- Holds a flood lamp out to the left of a robot's neck, to light the people and ground before it.
- Lamp: 66 × 70 × 14 mm (width, height, depth), 90 g, bonded in; its lead leaves from the back.
- Foot: a flat on the neck that faces forward and 26° up. From its centre, two 4.2 mm tapping screws come from inside, 13 mm up and down the slope, and reach 11 mm past the surface. A 12 mm cable hole lies between them.
- The flat has a 34 mm square recess for a foam seal, which the housing must cover with a rim.
- The lamp's front faces 8° up, with its centre 72 mm forward, 88 mm to the left and 17 mm below the foot's centre.
- Gusts of 20 m/s, rain, −20 to 60 °C.
- 40 yearly.

The lamp sits well to one side of its foot and at another angle, and its lead should run inside. A bent hollow neck like that is hard to mould and easy to print, so I sinter the housing in PA12, smooth it and paint it. Forty a year wouldn't repay a mould either.

The foot is 38 mm square, which leaves a 2 mm rim round the seal's recess. The neck first runs 16 mm straight out from the flat, then slants to the back of the lamp box. Its channel starts at 24 × 13 mm. That leaves nearly 5 mm of nylon between the channel and each screw's pilot hole, 3.4 mm wide and 12 mm deep.

The box is 78 × 98 × 26 mm. The lamp sinks in flush, on a seat it overlaps by 4 mm all round, for an unbroken bead of glue. Behind it, 9 mm of room takes the lead.

A gust puts about 240 × 1.2 × 0.0076 = 2 N on the box.

The part in CadQuery (millimetres):

```python
"""Left lamp housing, where it stands on the robot: x forward, y left, z up from the floor. The foot's centre is at (99.3, 82, 958)."""

from math import cos, radians, sin, tan
import cadquery as cq

BODY_KNEE = 690
BODY_FRONT = 230  # at the knee
FRONT_LEAN = 26
PRINT_WALL, PILOT_D, PILOT_DEEP = 3, 3.4, 12
GLASS_LAP = 4  # the seat all round each glass front, for an unbroken bead of glue
LAMP, LAMP_AT, LAMP_LEAN, LAMP_GLASS, LAMP_FOOT, LAMP_FOOT_AT = (78, 98, 26), (146, 170, 937), 8, (66, 70, 14), 38, (82, 958)
LOW = (True, True, False)


def facing(origin, lean):
    """A place that faces forward, leaning back by an angle, with its x to the left."""
    return cq.Location(cq.Plane(origin, (0, 1, 0), (cos(radians(lean)), 0, sin(radians(lean)))))


def on_front(y, z):
    return facing((BODY_FRONT - (z - BODY_KNEE) * tan(radians(FRONT_LEAN)), y, z), FRONT_LEAN)


def pod_box(size, glass):
    """A round-edged box on z = 0, hollow behind the seat of its glass front."""
    seat = (
        cq.Workplane("XY", origin=(0, 0, size[2] - glass[2]))
        .box(glass[0] + 1, glass[1] + 1, glass[2], centered=LOW)
    )
    hollow = (
        cq.Workplane("XY", origin=(0, 0, PRINT_WALL))
        .box(glass[0] - 2 * GLASS_LAP, glass[1] - 2 * GLASS_LAP, size[2] - glass[2] - PRINT_WALL, centered=LOW)
    )
    return (
        cq.Workplane("XY")
        .box(*size, centered=LOW)
        .edges("|Z").fillet(9)
        .faces(">Z").edges().fillet(3)
        .cut(seat)
        .cut(hollow)
    )


def neck(*sections):
    """A ruled loft through rounded rectangles, each given by its place, width and height."""
    sketches = [
        cq.Sketch().rect(width, height).vertices().fillet(min(width, height) / 5).reset().moved(place)
        for place, width, height in sections
    ]
    return cq.Workplane("XY").placeSketch(*sketches).loft(ruled=True)


LAMP_ROOT, LAMP_KNEE = (-14, 14), 16

foot, lamp = on_front(*LAMP_FOOT_AT), facing(LAMP_AT, LAMP_LEAN)
knee = foot * cq.Location((0, 0, LAMP_KNEE))
root = lamp * cq.Location((LAMP_ROOT[0], LAMP_ROOT[1], 0))
inside = root * cq.Location((0, 0, PRINT_WALL + 1))

screws = (
    cq.Workplane(cq.Plane(foot))
    .pushPoints([(0, -13), (0, 13)])
    .circle(PILOT_D / 2)
    .extrude(PILOT_DEEP)
)

result = (
    cq.Workplane(obj=pod_box(LAMP, LAMP_GLASS).val().moved(lamp))
    .union(neck((foot, LAMP_FOOT, LAMP_FOOT), (knee, LAMP_FOOT, LAMP_FOOT), (root, LAMP_FOOT + 8, LAMP_FOOT)))
    .cut(neck((foot, 24, 13), (knee, 24, 13), (root, 28, 18), (inside, 28, 18)))
    .cut(screws)
)
```
